Shafts in a home gym turn in flanged bushes and must not slide out of them. A part fixed on the shaft, next to the bush, has to prevent that.

- Shafts: 25 mm steel tube, with walls of 1.5 or 3 mm.
- Bush flange that it runs against: 38 mm across.
- Room along the shaft: 15.5 mm, from the bush flange to the end of the shorter shaft.
- The owner fits it with a hex key, anywhere on a plain shaft.
- One of these shafts is a hand bar, so nothing may stick out that could catch skin.
- Axial load: a bar held 12 degrees out of square to a 920 N pull gives 190 N.
- Dry room, but handled with sweaty hands.
- Four in each machine, 12,000 a year.

Thick stock tube gives this ring almost ready made. S235 tube of 38.1 x 6.35 mm has a 25.4 mm bore, an easy slide on a 25 mm shaft, and its outside matches the 38 mm bush flange. It is sawn to 14 mm, chamfered, drilled and tapped M6 through one wall, then chromed against sweat. Left square, its sawn edges would stand 6.5 mm above the hand bar and could cut skin, so both outer edges have a 1 mm chamfer.

The wall gives 6.35 mm of thread, about one screw diameter. An M6 x 6 set screw resting on the shaft ends 18.5 mm from the axis, half a millimetre below the ring's surface, so hands pass over it.

Tightened to 2 N·m, the screw presses with about 1.7 kN. With friction of 0.15 at the screw and at the opposite side of the bore, that holds 0.5 kN against the 190 N asked for.

The part in OpenSCAD (millimetres):

```openscad
// Collar.

$fn = 96;

BOSS = [38.1, 6.35];
COLLAR = 14;
CHAMFER = 1; // square sawn edges could cut skin on the hand bar

diameter = BOSS[0];
wall = BOSS[1];

screw_diameter = 6; // M6
screw_depth = 15;

eps = 0.01;

module ring() {
    r = diameter / 2;
    h = COLLAR / 2;

    // Both outer edges
    rotate_extrude()
        polygon([
            [r - wall, -h],
            [r - CHAMFER, -h],
            [r, -h + CHAMFER],
            [r, h - CHAMFER],
            [r - CHAMFER, h],
            [r - wall, h]
        ]);
}

module screw() {
    translate([diameter / 2 - screw_depth, 0, 0])
        rotate([0, 90, 0])
            cylinder(d = screw_diameter, h = screw_depth + eps);
}

difference() {
    ring();
    screw();
}
```
